At the very front of a welding robot's wrist, a crossed roller bearing (50 by 66 by 8 mm) carries the tool flange, and its outer race must be held in and sealed against spatter and dust. The datum is the race's front face: the wrist's nose, 80 mm across, ends 0.4 mm behind it and has six through holes for long M3 screws on a 73 mm circle; the flange offers a 55 mm running track from 0 to 6 mm in front for a seal of 55 by 63 by 5 mm; and a tool 68 mm wide turns 11 mm in front. Payload tips the bearing with 10 N m, fitters must see the flange's zero position, and 1,200 wrists are built a year.

One ring can clamp the race and house the seal. It is turned from 6061-T6 tube, 80 mm outside to continue the nose, and 6 mm thick.

Since the race stands 0.4 mm proud of the nose, a flat rear face bears on the race alone and the screws pull it tight. The seal sits in a 63 mm bore, 5 mm deep. The last millimetre narrows to 61 mm, which stops the seal and presses on the race's outer 2.5 mm.

10 N m loads the worst of six screws with 4 × 10 / (6 × 0.073) = 91 N, far below an M3's preload. The 3.4 mm holes leave 1.8 mm of metal outside and 3.3 mm toward the seal. That is too little for counterbores, so the heads stand on the face. They reach 9 mm, 2 mm below the turning tool. A dimple in the rim marks zero.

CAD program (CadQuery, mm):

```python
"""Nose ring. z runs forward from the wrist's centre; the race's front face, the datum, lies at z = 84."""

import cadquery as cq

CLEARANCE = {3: 3.4, 4: 4.5, 5: 5.5, 6: 6.6, 8: 9, 10: 11, 16: 18}
NOSE_D = 80
T_BEARING = (50, 66, 8)
T_BEARING_Z = 76
NOSE_PCD = 73
NOSE_END = T_BEARING_Z + T_BEARING[2]
T_SEAL, NOSE_RING_END = (55, 63, 5), NOSE_END + 6
NOSE_RING_BORE = 61
NOSE_RING_EDGE = 0.3
SEAT_Z = NOSE_RING_END - T_SEAL[2]

body = (
    cq.Workplane("XY", origin=(0, 0, NOSE_END))
    .circle(NOSE_D / 2)
    .circle(NOSE_RING_BORE / 2)
    .extrude(NOSE_RING_END - NOSE_END)
)
seat = cq.Workplane("XY", origin=(0, 0, SEAT_Z)).circle(T_SEAL[1] / 2).extrude(T_SEAL[2])

# a chamfer on each outside corner
body = (
    body.cut(seat)
    .edges("%CIRCLE")
    .filter(lambda e: not (abs(e.Center().z - SEAT_Z) < 0.01 and abs(e.radius() - T_SEAL[1] / 2) < 0.01))
    .chamfer(NOSE_RING_EDGE)
)

holes = (
    cq.Workplane("XY", origin=(0, 0, NOSE_END))
    .polarArray(NOSE_PCD / 2, 30, 360, 6)
    .circle(CLEARANCE[3] / 2)
    .extrude(NOSE_RING_END - NOSE_END)
)

# A dimple on each side of a joint; the two line up at the axis's zero, which tells the encoder its turn
zero_mark = cq.Workplane("YZ", origin=(NOSE_D / 2 + 0.5, 0, NOSE_END + 3)).circle(1).extrude(-2)

result = body.cut(holes).cut(zero_mark)
```
